The face of a building-block tank stands on a row of three studs, and each stud belongs to a different beam. One brick has to sit on all three and tie the beams together.

From the first stud's axis, the studs stand at 0, 8 and 16 mm; they are 4.8 across and 1.7 high. On top, the face's pieces need the same three studs again. Some of them also rest on a neighbour whose seat is 8.0 mm above the common base, so our seat has to be level with it. That neighbour begins 4.1 mm in front of the stud line, and an upright stands 4.3 mm behind it. The load is only the face's few grams and a child's fingers: it should stay on in play and come off by hand. 50,000 a year, indoors.

The seat at 8.0 mm fixes the height. The footprint is 23.8 by 7.8, which leaves 0.2 mm to the piece in front.

How it grips is the real choice. The underside is hollow, 4.78 mm between the long walls, so each 4.8 stud is 0.02 tight. Walls alone would let the beams creep along the row, so two round posts, 3.2 mm across, stand between the stud places. The gap between them is 4.78 as well, and that ties the three beams at their pitch. Only the lowest 2 mm is straight and grips; above it the hollow is drafted, so the core pulls out.

The walls are 1.5 mm and the roof 1.2. With a solid stud on it the roof comes to 2.9 mm, nearly twice the wall, so it will sink a little there. Marks on the stud's top and in the hollow's ceiling are hidden and do no harm, but the stud's 4.8 mm has to grip, so the mould must be tuned to its shrinkage. Injection-moulded ABS has the spring and the close size that such a fit needs. The pull-off force is to be tested.

The part in CadQuery (millimetres):

```python
"""Cross brick."""

import math
import cadquery as cq

GRID = 8
THICK = 7.8
STUD, STUD_HIGH, CLUTCH, SOCKET_DEEP = 4.8, 1.7, 4.78, 2  # a stud is 0.02 tight in its socket
DRAFT = 0.6

long = 3
high = GRID

span = (long - 1) * GRID
between = [((i + 0.5) * GRID, 0) for i in range(long - 1)]
grip_r = (GRID - CLUTCH) / 2

part = cq.Workplane("XY").center(span / 2, 0).rect(span + THICK, THICK).extrude(high, taper=DRAFT)

socket = cq.Workplane("XY").center(span / 2, 0).rect(span + CLUTCH, CLUTCH).extrude(SOCKET_DEEP)
cavity = (
    cq.Workplane("XY", origin=(span / 2, 0, SOCKET_DEEP))
    .rect(span + CLUTCH, CLUTCH)
    .extrude(high - SOCKET_DEEP - 1.2, taper=DRAFT)
)
part = part.cut(socket).cut(cavity)

# a round post, straight in the socket and drafted above it
root = high - 1
root_r = grip_r + math.tan(math.radians(DRAFT)) * (root - SOCKET_DEEP)
post = (
    cq.Workplane("XZ")
    .polyline([(0, 0), (grip_r, 0), (grip_r, SOCKET_DEEP), (root_r, root), (0, root)])
    .close()
    .revolve(360, (0, 0, 0), (0, 1, 0))
)
for x, y in between:
    part = part.union(post.translate((x, y, 0)))

studs = (
    cq.Workplane("XY", origin=(0, 0, high))
    .pushPoints([(i * GRID, 0) for i in range(long)])
    .circle(STUD / 2)
    .extrude(STUD_HIGH)
)

result = part.union(studs)
```
